Coolant mist must stay out of a motor's power box, where a plug socket is screwed in. The joint between them needs a seal to IP65. Sizes in mm from the socket's centre.

- Seat in the box: a flat recess 29 × 18.6 with R2.5 corners, round an opening 26.4 × 16. Two ribs, 6.4 wide and flush with the seat, run in from the opening's short sides and end in a half round about the socket's screws, 9.5 to each side.
- Socket flange: 28.4 × 18. Its body, 9.6 × 11.6 with R1 corners, passes through the seal.
- Two spacers on the flange, 4.4 across, at 9.5 to each side, rest on the ends of these ribs and hold the flange 0.8 off the seat.
- Oil and coolant, warm from the motor.
- It is fitted on the socket by hand first, and should stay there.
- 12,000 a year.

The spacers fix the squeezed height at 0.8, so the free choice is the thickness. A 1 mm sheet is pressed by a fifth, which seals without bulging much. Nitrile stands up to the oil, and a steel-rule die cuts the whole outline from sheet in one stroke.

The outside is 28.4 × 18, which leaves 0.3 all round in the recess, so it drops in without folding up at the edge. The window is 9.3 × 11.3, 0.3 less than the socket's body, so that the rubber grips: with play all round, the gasket could slip off before the socket is in the box. The stretch moves the outside by 0.3 / 2 = 0.15 a side at most, which still leaves 0.15 in the recess. The two holes are 0.1 larger than the spacers. The 2.6 of rubber between window and hole has 2.5 of room between body and spacer, and gives by that 0.1.

The sealing band round the opening is only (28.4 - 26.4) / 2 = 1 wide. The recess's walls keep it from wandering off the edge: the gasket can shift by 0.3 at most, which leaves 1 - 0.3 = 0.7 on the far side. The joint needs a spray test.

CAD program (build123d, mm):

```python
"""Box gasket."""

from build123d import *

MOUTH = (29, 18.6)
MOUTH_R = 2.5
SOCKET_SCREW_X = 9.5
GASKET_T = 1
GASKET_PLAY = 0.3
SOCKET_BODY = (9.6, 11.6)
SOCKET_BODY_R = 1
SOCKET_SPACER_D = 4.4
GASKET = tuple(size - 2 * GASKET_PLAY for size in MOUTH)
GASKET_WINDOW, GASKET_HOLE = tuple(size - 0.3 for size in SOCKET_BODY), SOCKET_SPACER_D + 0.1  # the window grips the socket's body

with BuildPart() as part:
    with BuildSketch():
        RectangleRounded(*GASKET, MOUTH_R)
        RectangleRounded(*GASKET_WINDOW, SOCKET_BODY_R, mode=Mode.SUBTRACT)
        with GridLocations(2 * SOCKET_SCREW_X, 0, 2, 1):
            Circle(GASKET_HOLE / 2, mode=Mode.SUBTRACT)
    extrude(amount=GASKET_T)

result = part.part
```
